A quadcopter's motor sits at the end of this arm. Pilots break arms and replace them at the field.

Datum: craft centre, x outward along the arm.

- Flat plates clamp the arm above and below from the centre to about x 40. They are 5 mm apart.
- M3 screws cross the gap at x 11.5, 21.6 and 32. The arm must slide straight out with the first two only slackened.
- The next arms lie at 90 degrees on both sides. On one side a 5 mm post stands: at x 28, 10.8 from the axis, by the front arms; at x 29, 11.8 from it, by the rear ones.
- The motor is at x 120: four M3 screws on a 16 mm circle, at 45 degrees to the arm, with a 7 mm clear hole in the middle.
- A printed guard takes the arm's tip from below, with 0.25 mm of play round its outline. The guard's longer wall is on the post's side.
- Three 1.8 mm leads lie along the top.
- Thrust is 14 N upward at the motor.
- One item must serve all four corners.
- 600 a year, as light as the load allows.

To slide out past two slackened screws, the root is a fork with a 3.2 mm slot open at the inner end. Of the three clamping screws, only the one at x 32 has a closed hole.

The flank beside the post is straight, 6.5 mm from the axis, so the root passes it. The other flank is mitred and meets the next arm with 0.2 mm between them, so the pair key each other. The profile is flat, so turning it over gives the opposite hand.

Routed 7075-T6 fills the 5 mm gap. At the closed hole the stress is 14 x 88 / (9.8 x 5² / 6) = 30 MPa, against about 500 MPa at yield. That leaves metal to remove: a 4 x 45 mm slot under the leads saves about 2.5 g an arm, and three windows between the motor screws save a little more. The width tapers from 13 to 11.5 mm toward the motor.

The model, in CadQuery:

```python
"""Arm. Along +x from the frame's centre. The mitred roots key each other; the fork lets an arm slide out past the slackened root and stack screws."""

import math
import cadquery as cq

ARM_T = 5
M3_CLEAR = 3.2
ARM_L = 120
ARMS = {"rear left": 45, "rear right": 135, "front right": 225, "front left": 315}
STACK = 30.5  # standard flight stack pattern
STACK_R = STACK / math.sqrt(2)
ARM_SCREW_R = 32
WAIST = 20
ROOT_W, NECK_W, NECK_R = 13, 11.5, 85
ROOT_GAP, ROOT_NOTCH, ROOT_END = 0.1, 1.5, 6
ARM_SLOT, ARM_SLOT_R = 4, (59, 104)
TIP_WINDOW = [(5.3, 1.9, 1.5), (9.7, 4, 1.5)]  # three, between the motor screws
MOTOR_PCD, MOTOR_RELIEF = 16, 7  # standard 16 x 16 motor mount
LOBE_START = WAIST - ROOT_W / math.sqrt(2)
ARM_TIP = [(-12, -NECK_W / 2, 4), (-4, -11.5, 8), (2, -13, 8), (14, -14.2, 3), (13.4, 0, 20), (14, 14.2, 3), (0, 13, 20), (-13.6, 13.6, 2.5), (-13.6, NECK_W / 2, 1.5)]
TIE_R = 63


def rounded(corners):
    """A face through corners (x, y) or (x, y, radius)."""
    area = sum(a[0] * b[1] - b[0] * a[1] for a, b in zip(corners, corners[1:] + corners[:1]))
    points = [c[:2] for c in (corners if area > 0 else corners[::-1])]
    shape = cq.Sketch().polygon(points + points[:1])
    for x, y, *radius in corners:
        if radius and radius[0]:
            shape = shape.reset().vertices(cq.selectors.NearestToPointSelector((x, y, 0))).fillet(radius[0])
    return shape.reset()


def turned(corners, angle):
    c, s = math.cos(math.radians(angle)), math.sin(math.radians(angle))
    return [(x * c - y * s, x * s + y * c, *rest) for x, y, *rest in corners]


def on_arms(radius):
    return [turned([(radius, 0)], angle)[0] for angle in ARMS.values()]


MOTOR_HOLES = on_arms(MOTOR_PCD / 2)
ARM_HOLES = {M3_CLEAR: [(ARM_SCREW_R, 0)] + [(ARM_L + x, y) for x, y in MOTOR_HOLES]}

mitre = turned([(ROOT_END, ROOT_GAP, 1), (WAIST - 6, ROOT_GAP, 2), (WAIST - 3.5, ROOT_NOTCH, 2), (WAIST, ROOT_NOTCH, 0.5), (WAIST, LOBE_START, 8)], -45)
end_x, end_y, _ = mitre[0]
flank = [(TIE_R, -ROOT_W / 2, 0), (NECK_R, -NECK_W / 2, 0)]
inboard = [(end_x, end_y, 1), (end_x + end_y + ROOT_W / 2, -ROOT_W / 2, 2)] + flank  # straight, to pass the standoff
prong = [(STACK_R + M3_CLEAR / 2, -M3_CLEAR / 2, 1.5), (end_x, -M3_CLEAR / 2, 1)]
outline = rounded(prong + mitre + flank + [(ARM_L + x, y, r) for x, y, r in ARM_TIP] + [(x, -y, r) for x, y, r in reversed(prong + inboard)])
window = rounded(TIP_WINDOW + [(x, -y, r) for x, y, r in reversed(TIP_WINDOW)])
windows = [window.moved(cq.Location((ARM_L, 0, 0), (0, 0, 1), angle)) for angle in (-90, 0, 90)]

arm = (
    cq.Workplane("XY")
    .placeSketch(outline)
    .extrude(ARM_T)
    .pushPoints(ARM_HOLES[M3_CLEAR])
    .circle(M3_CLEAR / 2)
    .cutBlind(ARM_T)
    .pushPoints([(sum(ARM_SLOT_R) / 2, 0)])
    .slot2D(ARM_SLOT_R[1] - ARM_SLOT_R[0], ARM_SLOT)
    .cutBlind(ARM_T)
    .pushPoints([(ARM_L, 0)])
    .circle(MOTOR_RELIEF / 2)
    .cutBlind(ARM_T)
    .cut(cq.Workplane("XY").placeSketch(*windows).extrude(ARM_T))
)

result = arm
```
